An encoder's plastic cover has a square cable boss on one side. A coloured mark is wanted there that shows both from the boss's end and from the side next to it.

- The boss is 26 mm wide and 25 mm high, with upright corners of 5 mm radius and a taper of 0.5°.
- A cable slot in its end face, open at the lower rim, reaches to 1.8 mm from the face's middle on the marked side. Nothing may cover it.
- The mark should be at least 15 mm high.
- Lint, traces of oil, warm air.
- One for each of 20,000 encoders a year.

To show from two sides the mark has to go round a corner, so it is a thin self-adhesive label: polyester film, 0.05 mm with its adhesive, die-cut as a plain rectangle and laid on by hand or with a roller.

Its flat part is 5 mm long on the boss's end face. It starts 3 mm from the middle, 1.2 mm clear of the cable slot, and runs to where the corner begins. From there it follows the corner for 50°, about 4.3 mm of arc, which brings the colour round into view from the side.

Two things set its start and its thickness. Laid on by hand it can stray by about 0.5 mm, which the 1.2 mm gap takes up; a label that started 2 mm from the middle would have a gap of less than 0.3 mm, and could cover the slot's edge. And the film ends on the curve, where 0.1 mm polyester is too stiff: bent to a 5 mm radius it is strained by only 0.05 / 5 = 1%, so it springs back, and in warm air its end would work loose. The label is therefore 0.025 mm polyester on 0.025 mm of acrylic adhesive, 0.05 mm in all; that film is (0.1 / 0.025)³ = 64 times less stiff.

It is 17 mm high, which leaves bare cover above and below it on the 25 mm boss, so neither edge of the film reaches a rim where it could be caught.

The model, in OpenSCAD:

```openscad
// Seal label. Flat on the boss's end, then round its corner, whose centre is the origin.
//
// z = 0 is the label's lower edge, 4.5 above the boss's lower rim.

$fn = 360;

MOULD_DRAFT = 0.5;
BOSS_W = 26;
BOSS_R = 5;
LABEL_T = 0.05;  // 0.025 polyester on 0.025 adhesive: thicker film would spring off the corner
SEAL_LABEL_Z = 4.5;
SEAL_LABEL_L = 17;
SEAL_LABEL_FROM = 3;  // starts 1.2 clear of the cable slot
SEAL_LABEL_WRAP = 50;

function lean(depth, draft) = depth * tan(draft);

SEAL_LABEL_R = BOSS_R - lean(SEAL_LABEL_Z + SEAL_LABEL_L / 2, MOULD_DRAFT) + 0.04;
SEAL_LABEL_FLAT = BOSS_W / 2 - BOSS_R - SEAL_LABEL_FROM;

function arc(r, from, to, n = ceil($fn * SEAL_LABEL_WRAP / 360)) =
    [for (i = [0:n]) let (a = from + (to - from) * i / n) r * [cos(a), sin(a)]];

linear_extrude(SEAL_LABEL_L)
    polygon(concat(
        [[-SEAL_LABEL_R, -SEAL_LABEL_FLAT], [-SEAL_LABEL_R - LABEL_T, -SEAL_LABEL_FLAT]],
        arc(SEAL_LABEL_R + LABEL_T, 180, 180 - SEAL_LABEL_WRAP),
        arc(SEAL_LABEL_R, 180 - SEAL_LABEL_WRAP, 180)
    ));
```
